Rear half of a see-through gearbox in a toy; it also carries the motor and plugs the gearbox into a deck. Origin: output axis on the seam, x right, y up, z forward.

- Output journal: 6 mm, z -7.5 to -10.5, loaded with 20 N.
- Axles: 2 mm, ending at z -9, at (-33,0), (-23.4,6.3), (-14.5,-1). Their gears' rear faces: z -6.9, -4.1, -1.3.
- Motor: at (-44.5,0), front face z -9, 25 long in all. The can is 20 long, 15.1 wide in x, 20.1 in y; the last 5 is a cap 1 mm narrower. Terminals and two 1 mm leads at the rear; leads must resist a tug.
- Front half: 4.6 mm screw posts reach 1.2 mm past the seam at x -55 and 18, y ±13.5, for ST2.2 x 8 screws from behind. A half tube on it ends 0.1 mm ahead of the motor's front face and keeps the motor in.
- Deck: 29.5 mm below, with 11.1 mm square sockets 7 deep at x 0 and -26, centred on the seam. Pull 20 N a socket; a child pushes it in.

60,000 a year.

Clear ABS, injection moulded, shows the gears and lets one tool place motor, axles and bearing together. Walls are 1.5 mm.

A barrel behind the left end takes the motor. Four pointed ribs are 0.28 mm tight across the rear of the can and ease off toward its mouth with their draft. Pips underneath crush if a motor is long.

The axles stand in blind holes, so they cannot creep out. Their bosses end 0.15 mm short of each gear. The journal runs in a 6.2 mm bore 3 mm long; an outside boss adds half of that length to the thin wall.

Two hollow stems reach the deck. The full cross pegs belong to this half, so plugging in does not pry the seam open. They are 0.2 mm tight for 1.8 mm at the root and loose below, which limits the push. Each lead passes a round hole and is drawn into a 0.8 mm slit that pinches it.

CAD program (FreeCAD, mm):

```python
"""Gear case rear."""

import FreeCAD as App
import Part
from FreeCAD import Vector
from math import acos, atan2, cos, degrees, hypot, radians, sin, tan

THIN = 1.4  # ribs, rims and small shells
DRAFT = 0.6
CRUSH = 0.2
RIB_D = 0.8
PLAY, RUN = 0.15, 0.2  # play on each side of what turns, and across a gearbox journal
LEAD_IN = 0.3  # chamfer of bores and pegs
CLEAR_D = 2.4
BOSS_D = 4.6
WELL_D = 4.8
DECK = 28
PITCH = 13
SOCKET_W = 11
PEG_CREST = 0.2
PEG_PLAY = 0.2
PIVOT_Z = 72.5
PIVOT_TO_CRANK = 15
MODULE = 0.5
Z_PINION, Z_WHEEL, Z_OUTPUT = 10, 36, 48
STAGE = 2.8
FIRST_WHEEL_Z = -6.9
AXLE_D = 2
AXLE_Z = -9
AXLE_BOSS_D = 3.9
REAR_JOURNAL_D = 6
MOTOR_X, MOTOR_Z, TRAIN_RISE = -44.5, -9, 33
CASE_LEFT = -60
CASE_RIGHT = 23
CASE_H = 37
CASE_R = 5
CASE_T = 1.5
CASE_REAR = 9
BEARING_OUT = 1.5
BARREL_D, BARREL_FLAT, BARREL_END = 25.4, 9.7, -40
STEM_X, STEM_W, STEM_DEEP, CROSS_T, CROSS_L, CROSS_GRIP = (0, -2 * PITCH), 13, 6, 2, 6, 1.8
CASE_SCREWS = [(x, y * (CASE_H / 2 - CASE_R)) for x in (CASE_LEFT + CASE_R, CASE_RIGHT - CASE_R) for y in (-1, 1)]
SPIGOT, CASE_WELL_D, CASE_WELL_T = 1.2, 8.4, 1.8
CRADLE_T, CRADLE_GRIP, CRADLE_DRAFT, CRADLE_PIP = 1.8, 0.28, 0.5, 0.4  # crush ribs up to the can's front edge, and pips under the motor
CRANK_Z = PIVOT_Z - PIVOT_TO_CRANK
STEM_LOW = DECK - CRANK_Z
MOTOR_D = 20.1
MOTOR_FLATS = 15.1
MOTOR_L = 25
MOTOR_CAP = 5
MOTOR_TAB_X = 6.6
WIRE_D = 1
WIRE_HOLE = 1.6
WIRE_PINCH = 0.8


def polar(radius, angle, centre=(0, 0)):
    return centre[0] + radius * cos(radians(angle)), centre[1] + radius * sin(radians(angle))


def bearing(a, b):
    return degrees(atan2(b[1] - a[1], b[0] - a[0]))


def slope(height, angle=DRAFT):
    return height * tan(radians(angle))


def rectangle(at, width, length):
    """Corners, counterclockwise from the one at +x +y."""
    x, y = width / 2, length / 2
    return [(at[0] + i * x, at[1] + j * y) for i, j in ((1, 1), (-1, 1), (-1, -1), (1, -1))]


def rounded_outline(at, width, length, radius, z):
    centres = rectangle(at, width - 2 * radius, length - 2 * radius)
    arcs = [[Vector(*polar(radius, 90 * k + turn, c), z) for turn in (0, 45, 90)] for k, c in enumerate(centres)]
    edges = []
    for arc, following in zip(arcs, arcs[1:] + arcs[:1]):
        edges.append(Part.Arc(*arc).toShape())
        edges.append(Part.LineSegment(arc[2], following[0]).toShape())
    return Part.Wire(edges)


def polygon(points):
    return Part.makePolygon([*points, points[0]])


def inset_corners(corners, inset):
    """Moves the sides of a convex counterclockwise polygon inward."""
    moved = []
    for before, at, after in zip(corners[-1:] + corners[:-1], corners, corners[1:] + corners[:1]):
        a, b = radians(bearing(before, at)), radians(bearing(at, after))
        reach = inset / (1 + cos(b - a))
        moved.append((at[0] - reach * (sin(a) + sin(b)), at[1] + reach * (cos(a) + cos(b))))
    return moved


def drafted(corners, z, amount, angle=DRAFT):
    """Extrudes a polygon from the level z; its sides close in by the draft angle."""
    start = [Vector(x, y, z) for x, y in corners]
    end = [Vector(x, y, z + amount) for x, y in inset_corners(corners, slope(abs(amount), angle))]
    sides = zip(start, start[1:] + start[:1], end[1:] + end[:1], end)
    return Part.Solid(Part.Shell([Part.Face(polygon(points)) for points in (start, end, *sides)]))


def drafted_disc(at, diameter, z, amount, angle=DRAFT):
    """Extrudes a circle from the level z; its side closes in by the draft angle."""
    start, end = diameter / 2, diameter / 2 - slope(abs(amount), angle)
    if amount < 0:
        return Part.makeCone(end, start, -amount, Vector(*at, z + amount))
    return Part.makeCone(start, end, amount, Vector(*at, z))


def drafted_tray(width, length, radius, amount, angle):
    """Extrudes a rounded rectangle from the seam; its sides close in by the draft angle."""
    inset = slope(abs(amount), angle)
    start = rounded_outline(CASE_MID, width, length, radius, 0)
    end = rounded_outline(CASE_MID, width - 2 * inset, length - 2 * inset, radius - inset, amount)
    return Part.makeLoft([start, end], True, True)


def level_edges(shape, z):
    return [e for e in shape.Edges if all(abs(v.Z - z) < 1e-5 for v in e.Vertexes)]


def mirrored(*corners):
    """The right half of an outline, and then its left half."""
    return [*corners, *((-c[0], *c[1:]) for c in reversed(corners))]


ORIGIN = (0, 0)


def peg_cone(hole, length, grip):
    """Bounds a peg's ribs. Their crests grip at the root and only guide below it, so that a child can plug the unit in"""
    root, shank = (hole + CRUSH) / 2, (hole - PEG_PLAY) / 2
    tip = shank - slope(length - LEAD_IN)
    land = (root + slope(1), 1), (root - slope(grip), -grip)
    guide = (shank - slope(grip + LEAD_IN), -grip - LEAD_IN), (tip, LEAD_IN - length), (tip - LEAD_IN, -length)
    rings = [*land, *guide]
    cones = []
    for (upper, top), (lower, bottom) in zip(rings, rings[1:]):
        cones.append(Part.makeCone(lower, upper, top - bottom, Vector(0, bottom, 0), Vector(0, 1, 0)))
    return cones[0].multiFuse(cones[1:]).rotated(Vector(0, 0, 0), Vector(0, 1, 0), 45)


STAGE_CENTRES = MODULE * (Z_PINION + Z_WHEEL) / 2
OUTPUT_CENTRES = MODULE * (Z_PINION + Z_OUTPUT) / 2
MOTOR_AT = (MOTOR_X, 0)
AXLES = [polar(STAGE_CENTRES, 0, MOTOR_AT)]
AXLES.append(polar(STAGE_CENTRES, TRAIN_RISE, AXLES[0]))
SPAN = hypot(*AXLES[1])
SPREAD = degrees(acos((OUTPUT_CENTRES**2 + SPAN**2 - STAGE_CENTRES**2) / (2 * OUTPUT_CENTRES * SPAN)))
AXLES.append(polar(OUTPUT_CENTRES, bearing((0, 0), AXLES[1]) + SPREAD))
WHEEL_Z = [FIRST_WHEEL_Z + k * STAGE for k in range(3)]
REAR_IN = CASE_T - CASE_REAR
CASE_MID, CASE_W = ((CASE_LEFT + CASE_RIGHT) / 2, 0), CASE_RIGHT - CASE_LEFT
MOTOR_TAIL = MOTOR_Z - MOTOR_L
WIRE_WAYS = [(MOTOR_X, s * MOTOR_TAB_X) for s in (1, -1)]
CRADLE_TOP = MOTOR_Z - 0.5


def case_half(depth):
    """A tray with two hollow stems under it, open at the seam; depth is negative for the rear one."""
    way = 1 if depth > 0 else -1
    stems = [(x, (STEM_LOW - CASE_H / 2) / 2) for x in STEM_X]
    height = -STEM_LOW - CASE_H / 2
    half = drafted_tray(CASE_W, CASE_H, CASE_R, depth, 1)
    half = half.makeFillet(1.8, level_edges(half, depth))
    for x, y in stems:
        half = half.fuse(drafted(rectangle((x, y + 0.6), STEM_W, height + 1.2), 0, way * STEM_DEEP))
    half = half.removeSplitter()
    half = half.cut(drafted_tray(CASE_W - 2 * CASE_T, CASE_H - 2 * CASE_T, CASE_R - CASE_T, depth - way * CASE_T, 1))
    for x, y in stems:
        half = half.cut(drafted(rectangle((x, y + THIN / 2), STEM_W - 2 * THIN, height - THIN), 0, way * (STEM_DEEP - THIN)))
    return half.removeSplitter()


def barrel(inset, end):
    """A round barrel with a flat on +x, from the case's floor down to the level end."""
    flat = rectangle((MOTOR_X + BARREL_FLAT - inset - BARREL_D / 2, 0), BARREL_D, 2 * BARREL_D)
    disc = drafted_disc(MOTOR_AT, BARREL_D - 2 * inset, REAR_IN, end - REAR_IN)
    return disc.common(drafted(flat, REAR_IN, end - REAR_IN)).Solids[0]


def cross_peg():
    """A cross with four crests, for a square socket of the deck; it hangs toward -y, and its root reaches into a stem."""
    tip, half = (SOCKET_W + 0.1 + CRUSH) / 2 + 0.02, CROSS_T / 2
    narrow = half - slope(tip)
    side = (half, 0), (tip, 0), (tip - 0.1, -PEG_CREST), (tip - CROSS_T, -CROSS_T), (half, -CROSS_T)
    section = mirrored((PEG_CREST / 2, tip), (narrow, tip - half), *side, (narrow, half - tip), (PEG_CREST / 2, -tip))
    peg = Part.Face(polygon([Vector(x, PLAY, z) for x, z in section])).extrude(Vector(0, -CROSS_L - PLAY, 0))
    peg = peg.common(peg_cone(SOCKET_W + 0.1, CROSS_L, CROSS_GRIP))
    peg = peg.cut(Part.makeBox(STEM_W, 1, STEM_W, Vector(-STEM_W / 2, 0, 0)))  # room for the front half
    return peg.removeSplitter()


def wire_keyholes():
    """A motor lead is threaded through the round end and drawn into the slit; a pull toward +x, the way the leads run on, seats it there"""
    keyholes = []
    for x, y in WIRE_WAYS:
        hole = Part.makeCylinder(WIRE_HOLE / 2, CASE_T, Vector(x - 3 * WIRE_D, y, BARREL_END))
        slit = Part.makeBox(3 * WIRE_D, WIRE_PINCH, CASE_T, Vector(x - 2.5 * WIRE_D, y - WIRE_PINCH / 2, BARREL_END))
        keyholes.append(hole.fuse(slit).removeSplitter())
    return keyholes


def cradle_rib(across):
    """A pointed rib on +x of the motor."""
    floor = BARREL_END + CASE_T
    tip = (across - CRADLE_GRIP) / 2 - slope(MOTOR_TAIL + MOTOR_CAP - floor, CRADLE_DRAFT)
    half = (tip, PEG_CREST), (tip + 1, CRADLE_T / 2), (BARREL_D / 2, CRADLE_T / 2)
    return drafted([*((x, -y) for x, y in half), *reversed(half)], floor, CRADLE_TOP - floor, CRADLE_DRAFT)


def motor_lead_in():
    """The motor's outline with its flats on +x and -x, wider by 0.5 at the cradle's top."""
    disc = drafted_disc(MOTOR_AT, MOTOR_D + 1, CRADLE_TOP, -1, 35)
    return disc.common(drafted(rectangle(MOTOR_AT, MOTOR_FLATS + 1, MOTOR_D), CRADLE_TOP, -1, 35))


floor = BARREL_END + CASE_T

# the barrel's hollow, less the motor's cradle with its lead-in
room = barrel(CASE_T, floor)
for angle, across in zip((0, 90, 180, 270), 2 * (MOTOR_FLATS, MOTOR_D)):
    rib = cradle_rib(across).rotated(Vector(0, 0, 0), Vector(0, 0, 1), angle)
    room = room.cut(rib.translated(Vector(*MOTOR_AT, 0)))
room = room.fuse(motor_lead_in()).removeSplitter()
# two ledges under the motor, with pips that a long one crushes
for s in (-1, 1):
    ledge = rectangle((MOTOR_X, s * BARREL_D / 2), CRADLE_T + 0.2, 9)
    room = room.cut(drafted(ledge, floor, MOTOR_TAIL - CRADLE_PIP - floor))
    pip = (MOTOR_X, s * (MOTOR_D / 2 - 1.1))
    room = room.cut(drafted_disc(pip, RIB_D, MOTOR_TAIL - CRADLE_PIP, CRADLE_PIP, 20))
room = room.removeSplitter()

case = case_half(-CASE_REAR)
outside = barrel(0, BARREL_END)
case = case.fuse(outside.makeFillet(1.5, level_edges(outside, BARREL_END))).removeSplitter()

# screw wells
for at in CASE_SCREWS:
    case = case.fuse(drafted_disc(at, CASE_WELL_D, REAR_IN, -REAR_IN)).removeSplitter()
    case = case.cut(Part.makeCylinder(BOSS_D / 2, SPIGOT, Vector(*at, -SPIGOT)))
    case = case.cut(drafted_disc(at, WELL_D + 0.2, -CASE_REAR, CASE_REAR - SPIGOT - CASE_WELL_T))
    case = case.cut(Part.makeCylinder(CLEAR_D / 2, CASE_REAR, Vector(*at, -CASE_REAR)))

# axle seats
for at, z in zip(AXLES, WHEEL_Z):
    case = case.fuse(drafted_disc(at, AXLE_BOSS_D + 2 * slope(z - REAR_IN), REAR_IN, z - PLAY - REAR_IN))
    seat_end = AXLE_Z - 1.3
    case = case.fuse(Part.makeCylinder((AXLE_BOSS_D + 0.6) / 2, -CASE_REAR - seat_end, Vector(*at, seat_end)))
    case = case.removeSplitter()
    case = case.cut(drafted_disc(at, AXLE_D + 0.02 + 2 * slope(z - AXLE_Z), z, AXLE_Z - z))
    case = case.cut(drafted_disc(at, AXLE_D + 2 * LEAD_IN, z - PLAY, -2 * LEAD_IN, 45))

# output bearing
bearing_end = Vector(*ORIGIN, -CASE_REAR - BEARING_OUT)
case = case.fuse(Part.makeCylinder((REAR_JOURNAL_D + 3) / 2, BEARING_OUT, bearing_end)).removeSplitter()
case = case.cut(Part.makeCylinder((REAR_JOURNAL_D + RUN) / 2, CASE_T + BEARING_OUT, bearing_end))
case = case.cut(drafted_disc(ORIGIN, REAR_JOURNAL_D + RUN + 2 * LEAD_IN, REAR_IN, -2 * LEAD_IN, 45))

for hollow in (room, *wire_keyholes()):
    case = case.cut(hollow)
case = case.removeSplitter()
for x in STEM_X:
    case = case.fuse(cross_peg().translated(Vector(x, STEM_LOW, 0)))

result = case.removeSplitter()
Part.show(result)
```
